- Central body of a micro servo, 24 × 12 mm outside, 1 mm corners, from z 6.2 to 17.8. Origin: body centre; z from the servo's underside.
- Motor: Ø10, face at z 15.8, axis x 6.08, nose Ø2.99, two M1.6 screws 3.5 mm out at 60° and 240°. It gives off 0.6 W.
- Output at x −6.5: bearing Ø6 × 2, top at z 16.6, 50 N. Below it turns a magnet holder, Ø5.5 from z 5.2 to 7.8, with a Ø4.7 neck up to z 14. A Ø1.5 cross pin at z 17.75, reaching 3.7 mm toward −x, must stop about 100° either way, at 0.3 N m.
- Gear pins: Ø1.5 at x −0.95, end z 16.4; Ø1 at (3.01, 1.68), end z 16.2, with a Ø5.4 wheel from z 17.8. Centres within 0.02 mm.
- Covers: walls 0.9 mm above, 0.85 mm below; 1.4 mm screws at (±10.6, ±4.6), in posts of 1.4 mm radius.
- Circuit board: top z 2.45, M1.6 screws at (−2.3, ±3). Its lead socket, 6 mm wide at the −x end, reaches up to z 6.15; this body holds it down when the lead is tugged.
- 10,000 a year.

Motor heat and gear centres held to 0.02 mm both point to metal. Aluminium 6061 is milled from bar in two set-ups. Bearing, pin and motor-nose seats all open upward, so one set-up cuts them from one zero.

The motor bore is 10.1 mm, which leaves 0.95 mm of wall at the sides and 0.87 mm at the end. The Ø1 pin stands over the motor, and its seat stops 0.4 mm above the motor's face.

The cross pin turns in a sector pocket of 4 mm radius. It ends in two slots 1.6 mm wide, whose far walls meet the pin's last 0.8 mm almost flat.

A spigot 0.9 mm high locates the upper cover with 0.05 mm of play. Two tongues and two pillars locate the lower one. The pillars run down 3.75 mm to the circuit board and are tapped M1.6, so the board hangs from metal and needs no support from the cover.

CAD program (build123d, mm):

```python
"""Middle case."""

from math import cos, radians, sin, sqrt, tan
from build123d import *

CASE_L, CASE_W, CASE_R = 24.0, 12.0, 1.0
SEAM_Z = 6.2
DECK_Z = 17.8
EDGE_R = 0.2
LEAD_IN = 0.3
REGISTER_PLAY = 0.05
POST_R = 1.4
ROOM_R = 0.45
SCREW_X, SCREW_Y = 10.6, 4.6
SCREW_CLEAR_D = 1.6
CORNERS = [(i * SCREW_X, j * SCREW_Y) for i, j in ((-1, -1), (1, -1), (1, 1), (-1, 1))]
BAND_H = 0.9
TOP_WALL = 0.9
SPIGOT_H, TONGUE_H, TONGUE_W, TONGUE_END, TONGUE_PLAY = BAND_H, 0.8, 0.8, -6.4, 0.1
GEAR_FLOOR_Z, GEAR_POCKET_D = 17.6, 5.8
STOP_FLOOR_Z, STOP_POCKET_R, STOP_ANGLE, STOP_SLOT_W = 16.6, 4.0, 100, 1.6
PILLAR_X, PILLAR_Y, PILLAR_W, PILLAR_THREAD_DEPTH = -2.3, 3.0, 3.0, 3.8
WELL_X, WELL_L, WELL_W, WELL_R, WELL_TOP, MAGNET_WAY_D = -7.0, 7.2, 8.2, 3.2, 13.0, 5.2
MOTOR_BORE_D, MOTOR_PILOT_D, MOTOR_SPOT_FACE_D = 10.1, 3.0, 2.7
SPIGOT_Z = DECK_Z + SPIGOT_H
BOTTOM_WALL = 0.85
STAGES = ((0.2, 9, 26, 0.8), (0.2, 10, 33, 1.0), (0.2, 12, 31, 1.4), (0.2, 10, 33, 2.0), (0.3, 10, 27, 2.6))
SMALL_LEAD_IN = 0.1
OUTPUT_X = -6.5
AXLE_B_ANGLE = 23
AXLE_A_D = 1.5
AXLE_A_Z = 16.4
AXLE_B_D = 1.0
AXLE_B_Z = 16.2
AXLE_PRESS = 0.01
CENTRES = [module * (pinion + wheel) / 2 for module, pinion, wheel, _ in STAGES]
OUTPUT = (OUTPUT_X, 0)
AXLE_A = (OUTPUT_X + CENTRES[4], 0)
AXLE_B = (AXLE_A[0] + CENTRES[3] * cos(radians(AXLE_B_ANGLE)), CENTRES[3] * sin(radians(AXLE_B_ANGLE)))
MOTOR = (AXLE_B[0] + sqrt(CENTRES[0] ** 2 - AXLE_B[1] ** 2), 0)
LOWER_SEATS = ((AXLE_A, AXLE_A_D - AXLE_PRESS, SPIGOT_Z, AXLE_A_Z), (AXLE_B, AXLE_B_D - AXLE_PRESS, GEAR_FLOOR_Z, AXLE_B_Z))
LOWER_BEARING = (3.0, 6.0, 2.0)  # MR63
LOWER_BEARING_Z = STOP_FLOOR_Z - LOWER_BEARING[2]
STOP_PIN_REACH = 3.7
INNER_SCREW_D = 1.6
INNER_SCREW_PITCH = 0.35
INNER_HEAD_H = 0.5
INNER_CLEAR_D = 1.8
MOTOR_Z = 15.8
MOTOR_SCREW_R = 3.5
MOTOR_SCREW_ANGLE = 60
MOTOR_HOLES = [(k * MOTOR_SCREW_R * cos(radians(MOTOR_SCREW_ANGLE)), k * MOTOR_SCREW_R * sin(radians(MOTOR_SCREW_ANGLE))) for k in (1, -1)]
MOTOR_SCREWS, MOTOR_SCREW_Z = [(MOTOR[0] + x, y) for x, y in MOTOR_HOLES], SPIGOT_Z - INNER_HEAD_H
SOCKET_H = 3.7
SOCKET_PLAY = 0.05
BOARD_TOP = SEAM_Z - SOCKET_PLAY - SOCKET_H
BOARD_SCREWS = [(PILLAR_X, k * PILLAR_Y) for k in (1, -1)]
UP = (Align.CENTER, Align.CENTER, Align.MIN)


def level(z):
    return Plane.XY.offset(z)


def discs(diameter, *places):
    with BuildSketch(mode=Mode.PRIVATE) as sketch:
        with Locations(*places):
            Circle(diameter / 2)
    return sketch.sketch


def mouth(diameter, place, z, way, size=LEAD_IN):
    """The lead-in of a bore that opens at height z, upward (way 1) or downward (way -1)."""
    return Solid.make_cone(diameter / 2 + size, diameter / 2, size, Plane((*place, z), z_dir=(0, 0, -way)))


def case_outline():
    with BuildSketch(mode=Mode.PRIVATE) as sketch:
        RectangleRounded(CASE_L, CASE_W, CASE_R)
    return sketch.sketch


def room_outline(wall, inset=0.0, corner=ROOM_R):
    """What lies inside the walls and between the four screw posts."""
    length, width, post = CASE_L - 2 * (wall + inset), CASE_W - 2 * (wall + inset), POST_R + inset
    with BuildSketch(mode=Mode.PRIVATE) as sketch:
        Rectangle(length, width)
        with GridLocations(2 * (SCREW_X + post), 2 * (SCREW_Y + post), 2, 2):
            RectangleRounded(4 * post, 4 * post, post, mode=Mode.SUBTRACT)
        if corner:
            fillet([v for v in sketch.vertices() if abs(v.X) > length / 2 - 0.01 or abs(v.Y) > width / 2 - 0.01], corner)
    return sketch.sketch


def spigot_outline():
    return room_outline(TOP_WALL, REGISTER_PLAY, ROOM_R - REGISTER_PLAY)


def tongue_outline():
    start = POST_R + TONGUE_PLAY - SCREW_X
    with BuildSketch(mode=Mode.PRIVATE) as sketch:
        with Locations(((start + TONGUE_END) / 2, 0)):
            with GridLocations(0, CASE_W - 2 * (BOTTOM_WALL + TONGUE_PLAY) - TONGUE_W, 1, 2):
                SlotOverall(TONGUE_END - start, TONGUE_W)
    return sketch.sketch


def stop_outline():
    """The sector that the stop pin sweeps. It ends in two slots, whose far walls take the pin along its side."""
    with BuildSketch(mode=Mode.PRIVATE) as sketch:
        Circle(STOP_POCKET_R)
        spread = STOP_POCKET_R * tan(radians(180 - STOP_ANGLE))
        Polygon((0, 0), (STOP_POCKET_R, -spread), (STOP_POCKET_R, spread), align=None, mode=Mode.SUBTRACT)
        for side in (1, -1):
            with PolarLocations(STOP_PIN_REACH / 2, 1, 180 + side * STOP_ANGLE):
                SlotCenterToCenter(STOP_PIN_REACH, STOP_SLOT_W)
    return Pos(*OUTPUT) * sketch.sketch


def pillar_outline():
    """Round about the board's screws, and drawn out to the walls of the bottom case, which they locate."""
    reach = CASE_W / 2 - BOTTOM_WALL - 1.5 * TONGUE_PLAY - PILLAR_W / 2
    with BuildSketch(mode=Mode.PRIVATE) as sketch:
        with Locations((PILLAR_X, 0)), GridLocations(0, PILLAR_Y + reach, 1, 2):
            SlotCenterToCenter(reach - PILLAR_Y, PILLAR_W, rotation=90)
    return sketch.sketch


def well_outline():
    with BuildSketch(mode=Mode.PRIVATE) as sketch:
        with Locations((WELL_X, 0)):
            RectangleRounded(WELL_L, WELL_W, WELL_R)
    return sketch.sketch


with BuildPart() as case:
    extrude(level(SEAM_Z) * case_outline(), amount=DECK_Z - SEAM_Z)
    # Spigot and tongues that locate the two mouldings
    extrude(level(DECK_Z) * spigot_outline(), amount=SPIGOT_H, dir=(0, 0, 1))
    extrude(level(SEAM_Z) * tongue_outline(), amount=TONGUE_H, dir=(0, 0, -1))
    chamfer(case.edges().group_by(Axis.Z)[-1] + case.edges().group_by(Axis.Z)[0], EDGE_R)
    # From above: pockets for the stop pin and the first wheel, seats of the MR63 bearing and the axles
    for pocket, floor in ((stop_outline(), STOP_FLOOR_Z), (discs(GEAR_POCKET_D, AXLE_B), GEAR_FLOOR_Z)):
        extrude(level(SPIGOT_Z) * pocket, amount=SPIGOT_Z - floor, dir=(0, 0, -1), mode=Mode.SUBTRACT)
    for place, d, floor in ((OUTPUT, LOWER_BEARING[1], LOWER_BEARING_Z), (OUTPUT, MAGNET_WAY_D, WELL_TOP), (MOTOR, MOTOR_PILOT_D, MOTOR_Z)):
        with Locations((*place, SPIGOT_Z)):
            Hole(d / 2, SPIGOT_Z - floor)
    add(mouth(LOWER_BEARING[1], OUTPUT, SPIGOT_Z, 1), mode=Mode.SUBTRACT)
    for place, d, start, floor in LOWER_SEATS:
        with Locations((*place, start)):
            CounterSinkHole(d / 2, d / 2 + SMALL_LEAD_IN, start - floor, 90)
    with Locations(*CORNERS):
        Hole(SCREW_CLEAR_D / 2)
    # Two screws hold the motor and clock its terminals
    with Locations(*[(*place, SPIGOT_Z) for place in MOTOR_SCREWS]):
        CounterBoreHole(INNER_CLEAR_D / 2, MOTOR_SPOT_FACE_D / 2, SPIGOT_Z - MOTOR_SCREW_Z, SPIGOT_Z - MOTOR_Z)
    # From below: motor bore, well for the magnet's carrier, tapped pillars for the board
    with Locations((*MOTOR, SEAM_Z)):
        Cylinder(MOTOR_BORE_D / 2, MOTOR_Z - SEAM_Z, align=UP, mode=Mode.SUBTRACT)
    add(mouth(MOTOR_BORE_D, MOTOR, SEAM_Z, -1), mode=Mode.SUBTRACT)
    extrude(level(SEAM_Z) * well_outline(), amount=WELL_TOP - SEAM_Z, mode=Mode.SUBTRACT)
    extrude(level(BOARD_TOP) * pillar_outline(), amount=SEAM_Z - BOARD_TOP, dir=(0, 0, 1))
    with Locations(*[(*place, BOARD_TOP) for place in BOARD_SCREWS]):
        Cylinder(INNER_SCREW_D / 2, PILLAR_THREAD_DEPTH, align=UP, mode=Mode.SUBTRACT)
        Cylinder((INNER_SCREW_D - INNER_SCREW_PITCH) / 2, PILLAR_THREAD_DEPTH + 2 * INNER_SCREW_PITCH, align=UP, mode=Mode.SUBTRACT)

result = case.part
```
